- Job: the turning load face of a low carrier. It lifts pallets of 930 x 820 and 600 kg, whose centre may be 100 off the axis.
- Datum: the turntable's axis; x across, y forward.
- Below: a ring of 290 outside diameter, with M8 threads on a 272 circle every 45° from 0°, and holes for 6 mm pins at 22.5° and 202.5°.
- Height: with the lift down, the ring's face is 39 below the pallet. At least 10 must stay free, and a 2 mm rubber pad is glued on top.
- A camera looks up through the middle, 100 across.
- A driver must reach screws below at (±294, ±60), (±294, ±200), (±296, ±276) and (±278, ±275).
- An M6 screw holds a switch flag underneath, at radius 182, 100°.
- Body outline: 650 x 950. Keep it light.
- 300 a year.

The plate overhangs its ring on all sides. If the pallet bears near the front and rear edges, the heavier edge takes 3.8 kN at 212 mm from the ring. Over 650 x 10 mm that averages 74 MPa, with more close to the ring, and the edge would sag 3.6 mm if the plate were held across its whole width. The ring holds only the middle 290 mm, so allow about 6 mm. Over 290 x 10 mm the same load gives 167 MPa at the ring. 6061-T6 yields at about 240 MPa, so it carries this with a margin of 1.4, at about 12.5 kg. Steel of the same thickness would weigh about 37 kg.

At 650 x 750 with 110 mm corners, it stays inside the body's outline while the turntable stands at 0° or 180°. In between, its corners swing out to 451 mm from the axis, 126 mm past the body's sides, so it may turn only where that room is free. With the pad it takes 12 of the 39 mm.

It is laser-cut and powder coated. Eight countersunk M8 screws lie flush and clamp it to the ring. The pin holes are reamed to 5.98, so the pins stay in the plate.

Eight 12 mm holes let a driver through to the screws at the sides. At each corner two screws lie 18 apart, and one slot serves both.

The model, in CadQuery:

```python
"""Top plate."""

import math
import cadquery as cq

HALF_L = 465
FLAT = 195
CORNER = 120
DRAFT = 3
SCREW_INSET = 23
SIDE_SCREWS = [(294, y) for y in (-200, -60, 60, 200)]
PLATE = (650, 750, 110)
PLATE_T = 10
PLATE_HOLE = 100
FOOT_INSET = 41
WING_Y = 277
OUTER_PCD = 272
PINION_TURN = 10  # the switch flag's screw stands so many degrees round from the y axis
ZERO_R = 182
METRIC = {3: (0.5, 3.4, 2.5, 5.5), 4: (0.7, 4.5, 3, 7), 5: (0.8, 5.5, 4, 8.5), 6: (1, 6.6, 5, 10), 8: (1.25, 9, 6, 13), 10: (1.5, 11, 8, 16)}
CLEAR = {d: row[1] for d, row in METRIC.items()}
DOWEL_HOLE = 5.98
SIDES = (1, -1)


def polar(radius, angle, about=(0, 0)):
    return (about[0] + radius * math.cos(math.radians(angle)), about[1] + radius * math.sin(math.radians(angle)))


def circle_of(diameter, count, start=0):
    return [polar(diameter / 2, start + 360 * k / count) for k in range(count)]


ZERO_AT = polar(ZERO_R, PINION_TURN + 90)
PLATE_SCREWS = circle_of(OUTER_PCD, 8)
PLATE_DOWELS = circle_of(OUTER_PCD, 2, 22.5)
WING_X = FLAT + CORNER / math.cos(math.radians(DRAFT)) + (HALF_L - CORNER - WING_Y) * math.tan(math.radians(DRAFT))

ACCESS_D = 12
ACCESS_HOLES = [(s * x, y) for s in SIDES for x, y in SIDE_SCREWS]
ACCESS_SLOT = polar((SCREW_INSET + FOOT_INSET) / 2, 180 - DRAFT, (WING_X, -WING_Y))  # the middle of one slot


def sink_d(d):
    """Countersink for an ISO 10642 head."""
    return round(2.24 * d + 0.1, 1)


def access_holes(body, diameter):
    """The ways for a driver, through the body."""
    body = body.faces(">Z").workplane(origin=(0, 0, 0)).pushPoints(ACCESS_HOLES).hole(diameter)
    x, y = ACCESS_SLOT
    for sx in SIDES:
        for sy in SIDES:
            body = (
                body.faces(">Z")
                .workplane(origin=(0, 0, 0))
                .pushPoints([(sx * x, sy * y)])
                .slot2D(FOOT_INSET - SCREW_INSET + diameter, diameter, -sx * sy * DRAFT)
                .cutThruAll()
            )
    return body


length, width, corner_r = PLATE
plate = (
    cq.Workplane("XY")
    .box(length, width, PLATE_T, centered=(True, True, False))
    .edges("|Z")
    .fillet(corner_r)
    .faces(">Z")
    .workplane(origin=(0, 0, 0))
    .hole(PLATE_HOLE)  # the upper camera looks through
    .pushPoints([ZERO_AT])
    .hole(6)
    .faces(">Z")
    .workplane(origin=(0, 0, 0))
    .pushPoints(PLATE_DOWELS)
    .hole(DOWEL_HOLE)
)
plate = access_holes(plate, ACCESS_D)
plate = (
    plate.faces(">Z")
    .workplane(origin=(0, 0, 0))
    .pushPoints(PLATE_SCREWS)
    .cskHole(CLEAR[8], sink_d(8), 90)
)

result = plate
```
